A twin-wheel furniture castor needs a pin that carries both wheels and keeps them on for good.

Measured from the castor's middle plane:
- Body hub: bore 5.2 mm, faces at 8.3 mm either side.
- Wheels: bore 5.2 mm at the outer end, bearing faces at 8.5 and 21 mm. Outside each is a recess 8.5 mm across and 1 mm deep.
- At one end a standard M3 washer (3.2 mm bore, 7 mm across, 0.5 mm thick) retains the wheel.
- Load: 184 N from the hub, shared by the wheels.
- Each wheel must spin freely, with 0.4 to 1.2 mm of end play for the two together, whatever force is used in assembly.
- It is fitted from one side, once, and never removed.
- Wet floors; 200,000 a year.

Fitting from one side for good suits a shoulder rivet. It is cold headed from C10C, which is soft enough to curl, and zinc plated against wet floors.

The shank is 5 mm across. Each wheel's 92 N acts about 6.5 mm outside the hub, which makes 0.6 Nm, or 49 MPa.

A 7.5 mm head, 1.5 mm high with a rounded edge, sits in one wheel's recess. At the other end the shank stops at a shoulder and goes on as a 3 mm tenon with a 1.8 mm hole. The washer seats on the shoulder, and the tenon's thin wall is curled out to 4.8 mm over it.

The shoulder, not the riveting force, therefore sets the end play. Head and shoulder are 42.4 mm apart. The hub takes 16.6 mm and the wheels 25 mm, which leaves 0.8 mm for the two wheels together. The hollow tenon also curls under much less force than would swell the shank.

The model, in OpenSCAD:

```openscad
// Axle. A shoulder rivet: its hollow end is curled over a washer that seats on the shoulder.
// With a tail above 0 it is drawn before riveting, its hollow end still straight.

$fn = 96;

AXLE_D = 5;
AXLE_HEAD_D = 7.5;
AXLE_HEAD_H = 1.5;
AXLE_HEAD_R = 1;
RECESS_DEPTH = 1;
END_PLAY = 0.2;

// the axle's hollow end
TENON_D = 3;
TENON_BORE = 1.8;
SHOULDER_CHAMFER = 0.3;
CURL_D = 4.8;
CURL_H = 0.6;
CURL_R = CURL_H - 0.1;

WASHER_T = 0.5;
CASTOR_WIDTH = 44;
AXLE_GRIP = CASTOR_WIDTH - 2 * RECESS_DEPTH + 2 * END_PLAY;
tail = 0;

// points of a clockwise quarter circle that starts at angle a
function quarter(centre, r, a) =
    let (n = $fn / 4)
    [for (i = [0 : n]) centre + r * [cos(a - 90 * i / n), sin(a - 90 * i / n)]];

head = concat(
    [[0, AXLE_GRIP / 2 + AXLE_HEAD_H]],
    quarter([AXLE_HEAD_D / 2 - AXLE_HEAD_R, AXLE_GRIP / 2 + AXLE_HEAD_H - AXLE_HEAD_R], AXLE_HEAD_R, 90),
    [[AXLE_HEAD_D / 2, AXLE_GRIP / 2]]
);

shank = [
    [AXLE_D / 2, AXLE_GRIP / 2],
    [AXLE_D / 2, -AXLE_GRIP / 2 + SHOULDER_CHAMFER],
    [AXLE_D / 2 - SHOULDER_CHAMFER, -AXLE_GRIP / 2]
];

tenon_end = -AXLE_GRIP / 2 - WASHER_T - tail;
curl_z = tenon_end - CURL_H + CURL_R;  // centres of the curl's fillets

curl = concat(
    [[CURL_D / 2, tenon_end]],
    quarter([CURL_D / 2 - CURL_R, curl_z], CURL_R, 0),
    quarter([TENON_BORE / 2 + CURL_R, curl_z], CURL_R, -90)
);

tenon = concat(
    [[TENON_D / 2, -AXLE_GRIP / 2], [TENON_D / 2, tenon_end]],
    tail > 0 ? [[TENON_BORE / 2, tenon_end]] : curl,
    [[TENON_BORE / 2, -AXLE_GRIP / 2], [0, -AXLE_GRIP / 2]]
);

module axle() {
    rotate_extrude()
        polygon(concat(head, shank, tenon));
}

axle();
```
